Fixed half of the fold in a drone's arm. 160 a year, outdoors.

Datum: arm axis at the stop face, x outward, z up, in mm.
- Arm tube: 27 bore, 30 outside, ends at x = -27. A 3 mm pin enters from below at x = -40.
- Pivot: across the arm at x = 0, z = -9.5. Its screw has a 6 mm shoulder 11.6 long, an M4 end 7 long and an 8 mm head 4.5 high, which must be borne too.
- The folding half is 10.6 wide over its bushes, plus 1.0 of spring and shim. Its round body is 33.9 across. It folds 90 degrees down and must stop there.
- Lock sleeve: M36 x 2 inside, mouth at x = -24 when tight, bore 34 beyond its thread. It comes off outward.
- The cable crosses the fold in a 16 mm way centred at z = 5.
- Thrust: 53 N upward at x = 210.

Thrust bends the fold with 53 N x 210 mm = 11 N m. The stop face above the pivot takes the push, and the pivot takes some 425 N of pull. That is about 210 N per cheek. Round the 8 mm bore for the screw's head the knuckle leaves a wall of 2 mm, and under the bore the round outside thins it to nothing 10.2 mm from the arm's middle. Above and below that bore it has some 23 mm² in all, which gives 9 MPa. The spigot's wall is 1.7 mm. At its shoulder the thrust bends it with 53 N x 237 mm = 12.6 N m, on a section modulus of some 800 mm³, which gives 16 MPa. 6061 is ample, and it takes the thread and the anodising.

Most of the shape is round, so it is turned: a 26.9 mm spigot for the tube, the M36 x 2 thread, and a 33.9 mm head over which the sleeve slides. Face, knuckles and slot are then milled from the end.

The slot is 12 mm wide, against 11.6 mm of bushes, shim and spring. It is 7.45 mm deep, exactly the distance from the pivot to the underside of the folding half, so its floor stops the fold at 90 degrees. One cheek is tapped M4 and seats the screw's shoulder. A 23.5 mm bore from behind saves weight and meets the cable way.

The model, in FreeCAD:

```python
"""Hinge fork. The fixed half of the fold, with the lock's thread. Origin in the middle of the stop face, x outward along the arm."""

import FreeCAD as App
import Part
from FreeCAD import Vector

KEY_D = 3
PIN_PRESS = 0.02  # dowel holes are reamed so much under size
TUBE_PLAY, TUBE_WALL, LEAD_IN = 0.1, 1.5, 0.5
INNER_D = 30
HEAD_D = 33.9
LOCK_THREAD = 36
FORK_SHOULDER, FORK_THREAD_X, RELIEF_L, RELIEF_D = -27, -17, 4, 33.2
FORK_END, FORK_FLOOR, FORK_BORE, FORK_KEY = -53, -9.5, 23.5, -40  # from the fold
PIVOT_DROP = 9.5
KNUCKLE_R = 6
PIVOT_HEAD_D = 8
TONGUE_W = 9
FORK_GAP = 12
WAY_D, WAY_Z, WAY_DEPTH = 16, 5, 12.5  # cable way over the pivot
BUSH_FLANGE_T = 0.8
SLEEVE_D = 39
FORK_SLOT_DEPTH = HEAD_D / 2 - PIVOT_DROP  # its floor stops the fold at 90 degrees
CHEEK_Y = -TONGUE_W / 2 - BUSH_FLANGE_T  # the cheek that the pivot screw seats on
X, Y, Z = Vector(1, 0, 0), Vector(0, 1, 0), Vector(0, 0, 1)


def hole(d, at, direction, depth):
    return Part.makeCylinder(d / 2, depth, Vector(*at), direction)


def turned(profile):
    """A profile of (radius, x) revolved about the arm's axis."""
    points = [Vector(x, 0, r) for r, x in profile]
    face = Part.Face(Part.makePolygon(points + points[:1]))
    return face.revolve(Vector(0, 0, 0), X, 360)


def knuckle_waste():
    """All that stands beyond the stop face, except the round knuckle about the pivot."""
    waste = Part.makeBox(2 * KNUCKLE_R, 2 * SLEEVE_D, SLEEVE_D, Vector(0, -SLEEVE_D, -SLEEVE_D / 2))
    knuckle = Part.makeCylinder(KNUCKLE_R, 2 * SLEEVE_D + 2, Vector(0, -SLEEVE_D - 1, -PIVOT_DROP), Y)
    return waste.cut(knuckle)


SPIGOT_R = (INNER_D - TUBE_PLAY) / 2 - TUBE_WALL
KNUCKLE_STOCK = KNUCKLE_R + 0.5
FORK_PROFILE = [(SPIGOT_R - LEAD_IN, FORK_END), (SPIGOT_R, FORK_END + LEAD_IN), (SPIGOT_R, FORK_SHOULDER), (RELIEF_D / 2, FORK_SHOULDER), (LOCK_THREAD / 2, FORK_SHOULDER + 1),
                (LOCK_THREAD / 2, FORK_THREAD_X - 0.8), (HEAD_D / 2, FORK_THREAD_X), (HEAD_D / 2, KNUCKLE_STOCK)]


def arm_groove(d, x, width):
    """A groove round the arm's axis, from x outward."""
    return turned([(d / 2, x), (SLEEVE_D / 2, x), (SLEEVE_D / 2, x + width), (d / 2, x + width)])


fork = turned([(0, FORK_END), *FORK_PROFILE, (0, KNUCKLE_STOCK)])
fork = fork.cut(arm_groove(RELIEF_D, FORK_THREAD_X, RELIEF_L))
fork = fork.cut(hole(FORK_BORE, (FORK_END, 0, 0), X, FORK_FLOOR - FORK_END))
fork = fork.cut(knuckle_waste())
fork = fork.cut(hole(WAY_D, (0, 0, WAY_Z), -X, WAY_DEPTH))
fork = fork.cut(Part.makeBox(HEAD_D, FORK_GAP, HEAD_D, Vector(-FORK_SLOT_DEPTH, CHEEK_Y, WAY_Z - HEAD_D)))
fork = fork.cut(hole(PIVOT_HEAD_D, (0, 0, -PIVOT_DROP), Y, HEAD_D / 2))
fork = fork.cut(hole(4, (0, 0, -PIVOT_DROP), -Y, HEAD_D / 2))
fork = fork.cut(hole(KEY_D - PIN_PRESS, (FORK_KEY, 0, 0), -Z, HEAD_D / 2))

result = fork.removeSplitter()
Part.show(result)
```
